Hands and crop stems must be kept out of two cooling fans that hang under a drone's radiator. The fans are 120 mm square and 38 mm deep, side by side with centres 60 mm either side of the middle. Take their lower faces as zero height. Their M4 fixing screws pass up through them into the radiator, 52.5 mm from each fan's centre both ways. Each fan's air opening is 114 mm across, round a 44 mm hub.

The radiator above is 256 × 122 × 30 mm. On each long flank, at mid-length and 62 mm up, it has an M4 tapped boss whose face stands 63.5 mm from the middle. The guard sees rotor wash, spray and knocks in handling, and should hinder the airflow little. The order is for 240 a year.

One sheet can cover both fans and their flanks, so the guard is a shallow channel of 1 mm 5052-H32, laser-cut flat and bent twice at a 1.5 mm radius. Wire guards would leave the sides of the fans open to knocks.

The channel is 256 mm long, like the radiator, and 127 mm wide inside, so its walls land on the flank bosses. They rise 70 mm, past both fans and radiator, and one screw on each side steadies them. Below, the eight fan screws also hold the guard, so it needs no fixings of its own there.

Each grille has four rings of slots 7.5 mm wide, crossed by diagonal spokes of 5 mm. The bars between the slots are only 2.5 mm. The slots open about 6,400 mm² per fan, and roughly 70% of the fan's own air opening stays clear. The solid centre lies under the fan's hub, where no air passes. Anodising keeps the spray off the metal.

The part in build123d (millimetres):

```python
"""Fan guard."""

import math
from build123d import *

CLEAR = {3: 3.4, 4: 4.5, 5: 5.5, 6: 6.6}  # ISO 273 medium clearance holes
RADIATOR = (256, 122, 30)
FAN = 120
FAN_T = 38
FAN_SCREW = 52.5
GUARD_T = 1
GUARD_R = 1.5
FAN_SCREWS = [(s * FAN / 2 + u * FAN_SCREW, v * FAN_SCREW) for s in (-1, 1) for u in (-1, 1) for v in (-1, 1)]
GUARD_SCREW_Z = 9  # from the radiator's middle
SIDES = (-1, 1)


def outline(corners, inset=0):
    """A face through corners (x, y) or (x, y, radius), drawn in all round by inset."""
    points = [Vector(*c[:2]) for c in corners]
    turn = math.copysign(1, sum(a.cross(b).Z for a, b in zip(points, points[1:] + points[:1])))
    stretches = []
    for k, corner in enumerate(corners):
        come, go = (points[k] - points[k - 1]).normalized(), (points[(k + 1) % len(points)] - points[k]).normalized()
        tip = points[k] + Vector(0, 0, turn).cross(come + go) * (inset / (1 + come.dot(go)))
        half = math.atan2(come.cross(go).Z, come.dot(go)) / 2
        radius = corner[2] - inset * math.copysign(1, half * turn) if len(corner) > 2 and corner[2] else 0
        reach = radius * abs(math.tan(half))
        stretches.append([tip - come * reach, tip + (go - come).normalized() * radius * (1 / math.cos(half) - 1), tip + go * reach] if radius > 0 else [tip])
    edges = []
    for here, after in zip(stretches, stretches[1:] + stretches[:1]):
        if len(here) == 3:
            edges.append(Edge.make_three_point_arc(*here))
        if (after[0] - here[-1]).length > 1e-6:
            edges.append(Edge.make_line(here[-1], after[0]))
    face = Face(Wire(edges))
    return face if face.normal_at().Z > 0 else -face


def facing(at, way, x=None):
    """A place whose Z points the given way."""
    return Plane(at, x_dir=x, z_dir=way).location


def folded(line, thickness, radius):
    """The section of a bent sheet, in the YZ plane, from the corners of its middle line."""
    points = [Vector(*p) for p in line]
    ways = [(b - a).normalized() for a, b in zip(points, points[1:])]
    faces = {1: [], -1: []}
    for point, come, go in zip(points, ways[:1] + ways, ways + ways[-1:]):
        turn = come.cross(go).Z
        for side, corners in faces.items():
            corner = point + Vector(0, 0, side).cross(come + go) * (thickness / 2 / (1 + come.dot(go)))
            corners.append((corner.X, corner.Y, 0 if abs(turn) < 1e-6 else radius + thickness * (turn * side < 0)))
    return Plane.YZ * outline(faces[1] + faces[-1][::-1])


GUARD_Y = RADIATOR[1] / 2 + 3
GUARD_LINE = [(-GUARD_Y, FAN_T + RADIATOR[2] + 2), (-GUARD_Y, -GUARD_T / 2), (GUARD_Y, -GUARD_T / 2), (GUARD_Y, FAN_T + RADIATOR[2] + 2)]

with BuildSketch() as grille:
    for r in (56, 46, 36, 26):
        Circle(r)
        Circle(r - 7.5, mode=Mode.SUBTRACT)
    for turn in (45, -45):
        Rectangle(FAN, 5, rotation=turn, mode=Mode.SUBTRACT)
with BuildPart() as guard:
    extrude(folded(GUARD_LINE, GUARD_T, GUARD_R), RADIATOR[0] / 2, both=True)
    for s in SIDES:
        extrude(Pos(s * FAN / 2, 0) * grille.sketch, 2 * GUARD_T, both=True, mode=Mode.SUBTRACT)
    with Locations(*FAN_SCREWS):
        Cylinder(CLEAR[4] / 2, 4 * GUARD_T, mode=Mode.SUBTRACT)
    with Locations(facing((0, 0, FAN_T + RADIATOR[2] / 2 + GUARD_SCREW_Z), (0, 1, 0))):
        Hole(CLEAR[4] / 2)

result = guard.part
```
